One pinion is to serve two places in a toy gearbox, both on knurled 2 mm steel shafts, which makes 200,000 a year. On the motor, at up to 13,000 rpm and 1.8 N mm, it has 10 teeth of module 0.5 and drives a 30-tooth gear, 1.7 mm wide, at 10.15 mm centres, and it must pass through a 6.5 mm hole; on the centre shaft it drives two 24-tooth gears, 2.3 mm wide, at 8.65 mm centres, between walls 3.1 mm apart, with up to 37 N mm through one of them when a wheel is held. It runs greased, indoors.

The centre shaft sets the strength and the motor sets the outside diameter. Acetal suits both, since it runs quietly in grease and moulds accurately at this size.

Both centre distances are 0.15 mm longer than standard, which leaves room to shift the profile by 0.3 module. That thickens the teeth at the pitch circle from about 0.74 to 0.84 mm. The tip diameter comes to 6.2 mm, so the pinion passes the 6.5 mm hole.

At 37 N mm a tooth is pressed with 37 / 2.35 = 16 N, square to its flank. The worst point lies 2.82 mm from the axis, the furthest out at which one tooth carries all of it. The force then crosses the tooth's middle 0.63 mm above the root, with 14 N of it across the tooth, and the root sees 14 × 0.63 × 6 / (2.3 × 0.74²) = about 42 MPa. Acetal yields at about 65 MPa. Held wheels are rare, but tooth life is still to be tested.

The length is 2.8 mm, which covers the wider mate and fits between the walls. The bore is 1.96 mm, so the knurl bites, and it has a 0.3 mm lead-in. A groove across the far end sinks the gate's scar.

CAD program (OpenSCAD, mm):

```openscad
// Motor pinion.

$fn = 96;

PITCH = 8;
MODULE = 0.5;
PINION_TEETH = 10;
// in modules, and degrees
SHIFT = 0.3;
BACKLASH = 0.1;
PRESSURE = 20;
PINION_L = 2.8;
// across a gear's thrust face: it holds grease, and sinks the gate's scar
GATE_GROOVE_W = 1.2;
GATE_GROOVE = 0.3;
CHAMFER = 0.3;
SHAFT_D = 2;
KNURL_GRIP = 0.04;
eps = 0.01;

function involute(angle) = tan(angle) - angle * PI / 180;

function polar(r, angle) = r * [cos(angle), sin(angle)];

// Points of the arc from a through b to c.
function arc(a, b, c, steps = 16) =
    let (
        u = b - a,
        v = c - a,
        uu = u * u,
        vv = v * v,
        centre = a + [v.y * uu - u.y * vv, u.x * vv - v.x * uu] / (2 * cross(u, v)),
        p = a - centre,
        q = c - centre,
        sweep = atan2(cross(p, q), p * q)
    )
    [for (i = [0 : steps])
        let (t = sweep * i / steps)
        centre + [p.x * cos(t) - p.y * sin(t), p.x * sin(t) + p.y * cos(t)]];

// An involute spur gear's outline, with a tooth on +x.
module teeth(count, size, shift = 0) {
    pitch = size * count / 2;
    base = pitch * cos(PRESSURE);
    root = pitch - size * (1.25 - shift);
    tip = pitch + size * (shift + (shift > 0 ? 0.9 : 1));
    start = max(base, root);
    middle = (start + tip) / 2;

    function half(r) = 180 / PI * ((PI / 2 + 2 * shift * tan(PRESSURE) - BACKLASH) / count
        + involute(PRESSURE) - involute(acos(base / max(r, base))));
    function point(r, k, side) = polar(r, 360 * k / count + side * half(r));

    polygon([for (k = [0 : count - 1]) each concat(
        start > root ? [point(root, k, -1)] : [],
        arc(point(start, k, -1), point(middle, k, -1), point(tip, k, -1)),
        arc(point(tip, k, 1), point(middle, k, 1), point(start, k, 1)),
        start > root ? [point(root, k, 1)] : []
    )]);
}

// A through hole along z with a lead-in at its mouth, at z = 0.
module pilot(d, length) {
    rotate_extrude()
        polygon([
            [0, -eps],
            [d / 2 + CHAMFER + eps, -eps],
            [d / 2, CHAMFER],
            [d / 2, length + eps],
            [0, length + eps]
        ]);
}

module gate_groove(z) {
    translate([-PITCH / 2, -GATE_GROOVE_W / 2, z - GATE_GROOVE])
        cube([PITCH, GATE_GROOVE_W, GATE_GROOVE + eps]);
}

// The knurl of the motor's shaft, or of the centre shaft, bites into it.
module motor_pinion() {
    difference() {
        linear_extrude(PINION_L)
            teeth(PINION_TEETH, MODULE, SHIFT);
        pilot(SHAFT_D - KNURL_GRIP, PINION_L);
        gate_groove(PINION_L);
    }
}

motor_pinion();
```
